A robot's neck servo needs a beam to hang from, and the same beam should brace the chest from front to back. Take the beam's top face as z 0, with y to the back and x to the left, in mm.

The front plate's lip lies on top, back to y -2, with M3 screws from above at x ±5, y -6. Its upright inner face is at y -14, with a 1.5 inside bend radius. The back plate's lip lies on top from y 52, and its upright is at y 64.

The servo's output axis is vertical at y 22. Its ear holes are at x ±5, y 7.35 and 56.85, with the ears' top 9.5 below z 0; a spacer 8 long and 6 across on each screw holds them off the beam. The case is 20 wide and its top is at -2. A 13 collar round the axis and a 10 gear cover 8 behind it rise to -0.4. The servo stalls at 0.64 N m. Yearly need: 100.

The servo's collar and gear cover rise into the beam, so its top needs a long opening just where it should be stiff. A 14.5 mm wide slot clears the 13 mm collar by 0.75 mm a side, but leaves only 6.25 mm of a 27 mm top on either hand. Two skirts, 13 mm deep overall, restore the bending stiffness. They stand 24 mm apart inside, 2 mm clear of the servo on each side.

It is 1.5 mm 5052 aluminium, laser-cut, folded and anodised. The beam runs from y -11, clear of the front plate's bend, to 61.5, which is 2.5 mm short of the back plate.

Four 3.4 mm holes take the ear screws, and the rear two also pass through the back plate's lip. At stall each ear carries 0.64 ÷ 0.0495 = 13 N. The two front holes are drilled to 4.2 mm for clinch nuts, because nobody can hold a loose nut there once the chest is closed. M3 clinch nuts need 4.8 mm from the hole's centre to the sheet's edge, or the edge can bulge and the nut holds less well. A beam that started at y -10.5 would leave them only 4.5 mm. Starting at y -11 gives 5 mm, and still clears the front plate's bend by 1.5 mm.

The model, in CadQuery:

```python
"""Neck channel. Spans from the breastplate to the back plate; the neck servo hangs under it."""

import cadquery as cq

SHEET = 1.5
BEND_R = 1.5
M3_HOLE = 3.4
CLINCH_HOLE = 4.2  # drilled, for self-clinching M3 nuts and standoffs
SERVO_MID = 10.1  # from the axis to the case's middle, and to its short end
EAR_PITCH, EAR_ACROSS = 49.5, 10
COLLAR_D = 13
GEAR_COVER_AT = 8
EAR_HOLES = [(x * EAR_PITCH / 2 - SERVO_MID, y * EAR_ACROSS / 2) for x in (1, -1) for y in (1, -1)]
SPINE_W = 27
NECK_BOLT_Y = -6
NECK_Y = 22
NECK_SKIRT = 13
NECK_FROM = -11  # 5 from the clinch nuts' centres, which need 4.8 to the edge
NECK_TO = 61.5


def rounded_bar(width, height, radius):
    """Bar as long as the channel, standing on the skirts' lower edge, with its long top edges rounded."""
    return (
        cq.Workplane("XY", origin=(0, NECK_FROM, -NECK_SKIRT))
        .box(width, NECK_TO - NECK_FROM, height, centered=(True, False, False))
        .edges("|Y and >Z")
        .fillet(radius)
    )


channel = (
    rounded_bar(SPINE_W, NECK_SKIRT, BEND_R + SHEET)
    .cut(rounded_bar(SPINE_W - 2 * SHEET, NECK_SKIRT - SHEET, BEND_R))
    .edges("|X and <Z")
    .fillet(3)
)

channel = (
    channel.copyWorkplane(cq.Workplane("XY"))
    .pushPoints([(0, NECK_Y + GEAR_COVER_AT / 2)])
    .slot2D(GEAR_COVER_AT + COLLAR_D + 1.5, COLLAR_D + 1.5, 90)
    .cutBlind(-SHEET)
    .pushPoints([(y, NECK_Y - x) for x, y in EAR_HOLES])
    .circle(M3_HOLE / 2)
    .cutBlind(-SHEET)
    .pushPoints([(s * EAR_ACROSS / 2, NECK_BOLT_Y) for s in (1, -1)])
    .circle(CLINCH_HOLE / 2)
    .cutBlind(-SHEET)
)

result = channel
```
